- 200,000 a year. Base of a robot vacuum's swinging wheel arm: carries motor, gears and wheel.
- Datum: pivot axis, which is also the motor's; x negative towards the axle, z = 0 at the motor's mounting face, positive towards the gears.
- Motor: 24.4 × 30.8 mm, boss 6.2 × 1.5, M3 holes at y ±8.5.
- Pivot seat in the chassis: 28.5 mm bore, z -23.6 to -21.2.
- Axle at x -55, in an 8 × 16 × 5 bearing, z -5 to 0.
- Gear pins, 2 × 14, at x -15.5 and -34.7; gears start at z 2.5.
- Cover: stands on z 2, wall 1.6, outline 39 mm round the axle and 33 round the pivot.
- Tyre: 75.4 mm, z -0.6 to -18.6; inside its rim, radius 29.5 is free down to z -9, but for the wheel's 10.6 mm hub, which rises to the bearing at z -5.
- Shell stop: meets a 28.8 mm radius round the axle at z 0.2 to 3.2; 300 N from a foot. The tyre bears at z -9.6.
- Grease inside, hair and dust outside.

The motor shares the pivot's axis, so its sleeve can be the pivot too. It is 28.2 mm outside where it turns in the chassis and thickens to 30.4 mm at the plate. The tyre comes within 55 - 37.7 = 17.3 mm of the axis, which leaves 2 mm beside that root. The first gear pin's boss stands in this gap, down to z -1.4. Centred on its pin, the 4 mm boss would reach x -17.5, and the tyre would run 0.2 mm into it. So it stands 0.7 mm nearer the pivot, half in the sleeve's wall, and ends at x -16.8. That leaves the tyre 0.5 mm and still closes the pin's seat, with 0.3 mm of wall at its thinnest.

PC-ABS is stiff and tough enough for gear centres and for foot loads. Its weak side is grease: the bearing's press fit keeps it stretched by 0.08 / 16 = 0.5%, and an unsuitable grease can crack it there, so the gears need one that its maker clears for PC-ABS. The edge round the axle is a plain 57.6 mm disc, so the stop's 300 N goes in over the axle. It sits 11 mm outboard of the tyre's middle, and the pivot takes that twist.

The bearing is pressed in from the gear side, 0.08 mm tight, against a floor with a 13.4 mm hole. With a bush for the shaft's far end about 14 mm away, a foot loads the bearing with 300 × 21.3 / 14.2 = 450 N, or 450 / (16 × 2.9) = 10 MPa on its tight seat.

A 0.4 mm lip locates the cover and makes the joint a longer path for hair and grease. Three of the five screw bosses fit inside the wheel's rim, and small bosses deepen the pins' seats to 2.7 mm. The mould opens straight along the axis.

The part in FreeCAD (millimetres):

```python
"""Gearcase."""

import math
import FreeCAD as App
import Part
from FreeCAD import Vector

SIDES = (-1, 1)  # left, right


def polar(r, angle, about=(0, 0)):
    return (about[0] + r * math.cos(math.radians(angle)), about[1] + r * math.sin(math.radians(angle)))


def pairs(*points):
    return [(x, side * y) for x, y in points for side in SIDES]


def slope(height, draft):
    return height * math.tan(math.radians(draft))


DRAFT = 0.7
LEAST_DRAFT = 0.55
LEAD_IN = 0.3
RIB_ROOT = 0.6
PIN_SEAT = 1.99
SMALL_BOSS = 4.6
SMALL_PILOT = 1.75
PINION, FIRST_WHEEL, FIRST_PINION, SECOND_WHEEL, SECOND_PINION, AXLE_WHEEL = (0.5, 12), (0.5, 50), (0.6, 12), (0.6, 52), (0.7, 12), (0.7, 46)
centres = lambda a, b: a[0] * (a[1] + b[1]) / 2
CASE_PLATE = 2
CASE_WALL = 1.6
GEAR_LOW = 2.5
PIN_FOOT = -0.4
BEARING_D = 16
BEARING_WIDTH = 5
MOTOR_BOSS = 6.2
MOTOR_THREAD = 3
MOTOR_SCREWS = pairs((0, 8.5))
ARM_Y = 130.6
FIRST_AXIS = -centres(PINION, FIRST_WHEEL)
SECOND_AXIS = FIRST_AXIS - centres(FIRST_PINION, SECOND_WHEEL)
AXLE = SECOND_AXIS - centres(SECOND_PINION, AXLE_WHEEL)
ARM_DISC = 57.6
ARM_ENDS = (39, 33)
SLEEVE_D = 28.2
ARM_SCREWS = [(AXLE - 23.5, 0), *pairs(polar(26, 54, (AXLE, 0)), (10, 17.5))]
INNER_WALL = (107, 109.4)


def link(a, d_a, b, d_b, z0, z1):
    """Two circles and the tangents between them, extruded from z0 to z1."""
    r, s = d_a / 2, d_b / 2
    way = math.degrees(math.atan2(b[1] - a[1], b[0] - a[0]))
    open_by = math.degrees(math.acos((r - s) / math.dist(a, b)))
    a1, a2, a3 = [Vector(*polar(r, way + t, a), z0) for t in (open_by, 180, -open_by)]
    b1, b2, b3 = [Vector(*polar(s, way + t, b), z0) for t in (-open_by, 0, open_by)]
    wire = Part.Wire([
        Part.Arc(a1, a2, a3).toShape(),
        Part.LineSegment(a3, b1).toShape(),
        Part.Arc(b1, b2, b3).toShape(),
        Part.LineSegment(b3, a1).toShape(),
    ])
    return Part.Face(wire).extrude(Vector(0, 0, z1 - z0))


def spun(profile, at=(0, 0)):
    """A round solid through points of (radius, height), given from the bottom up."""
    solids = []
    for (r0, z0), (r1, z1) in zip(profile, profile[1:]):
        base = Vector(at[0], at[1], z0)
        if z1 == z0:
            continue
        if r0 == r1:
            solids.append(Part.makeCylinder(r0, z1 - z0, base))
        else:
            solids.append(Part.makeCone(r0, r1, z1 - z0, base))
    return solids[0].multiFuse(solids[1:]) if len(solids) > 1 else solids[0]


def bosses(points, d, z0, z1):
    """Round bosses hanging from z0, d across at their narrow end z1."""
    return [spun([(d / 2, z1), (d / 2 + slope(z0 - z1, DRAFT), z0)], p) for p in points]


def cylinders(points, d, z0, z1):
    return [Part.makeCylinder(d / 2, z1 - z0, Vector(x, y, z0)) for x, y in points]


def pilots(points, d, z0, z1):
    """Cored screw holes, d across at half their depth, with a lead-in at their mouth z0."""
    lean = slope(z0 - z1, LEAST_DRAFT) / 2
    return [spun([(d / 2 - lean, z1), (d / 2 + lean, z0 - LEAD_IN), (d / 2 + lean + LEAD_IN, z0)], p) for p in points]


def bearing_seat(at, floor, mouth):
    """A press seat for a 688 bearing, with a lead-in cone. Its floor stops the bearing one way; the gear and the cover's bush the other."""
    r = BEARING_D / 2 - 0.04
    return spun([(r, floor), (r, floor + 2.9), (r + 0.25, mouth)], at)


def arm_plan(inset, z0, z1):
    return link((AXLE, 0), ARM_ENDS[0] - 2 * inset, (0, 0), ARM_ENDS[1] - 2 * inset, z0, z1)


step, end = INNER_WALL[1] + 0.5 - ARM_Y, INNER_WALL[0] - 1.5 - ARM_Y
pins = [(FIRST_AXIS, 0), (SECOND_AXIS, 0)]

flange = arm_plan(0, 0, CASE_PLATE).multiFuse([
    *cylinders([(AXLE, 0)], ARM_DISC, 0, CASE_PLATE),
    *(link((0, 0), 14, at, 6.6, 0, CASE_PLATE) for at in ARM_SCREWS[3:]),
]).removeSplitter()

# holds the motor, and is the arm's pivot
sleeve = spun([
    (SLEEVE_D / 2 - 0.35, end),
    (SLEEVE_D / 2 - 0.07, end + 0.3),
    (SLEEVE_D / 2, step),
    (14.85, step),
    (15.2, 0),
]).cut(spun([(12.75, end), (12.4, 0)]))

part = flange.multiFuse([sleeve, *bosses([(AXLE, 0)], BEARING_D + 4.4, 0, -BEARING_WIDTH - 1.6)]).removeSplitter()

# the roots of the sleeve, inside and out, and of the bearing's boss
roots = [e for e in part.Edges if len(e.Vertexes) == 1 and e.BoundBox.ZLength < 0.01 and abs(e.CenterOfMass.z) < 0.1]
part = part.makeChamfer(RIB_ROOT, roots)

# the lip that locates the cover
lip = arm_plan(CASE_WALL + 0.2, CASE_PLATE, CASE_PLATE + 0.4).cut(arm_plan(CASE_WALL + 1.3, CASE_PLATE, CASE_PLATE + 0.4))

part = part.multiFuse([
    *bosses(ARM_SCREWS, SMALL_BOSS, 0, -5),
    *cylinders([(FIRST_AXIS + 0.7, 0), (SECOND_AXIS, 0)], 4, -1.4, 0),  # the first stands off its pin's axis, clear of the tyre
    lip,
    *cylinders(pins, 4, CASE_PLATE, GEAR_LOW - 0.2),
]).removeSplitter()

# the seats of the pins, the motor's holes, the bearing's seat and the screw holes
for tool in [
    *cylinders(pins, PIN_SEAT, PIN_FOOT, GEAR_LOW),
    *cylinders([(0, 0)], MOTOR_BOSS + 0.2, 0, CASE_PLATE),
    *cylinders(MOTOR_SCREWS, MOTOR_THREAD + 0.2, 0, CASE_PLATE),
    bearing_seat((AXLE, 0), -BEARING_WIDTH, CASE_PLATE),
    *cylinders([(AXLE, 0)], 13.4, -BEARING_WIDTH - 1.6, 0),
    *pilots(ARM_SCREWS, SMALL_PILOT, CASE_PLATE, -4),
]:
    part = part.cut(tool)

result = part.removeSplitter()
Part.show(result)
```
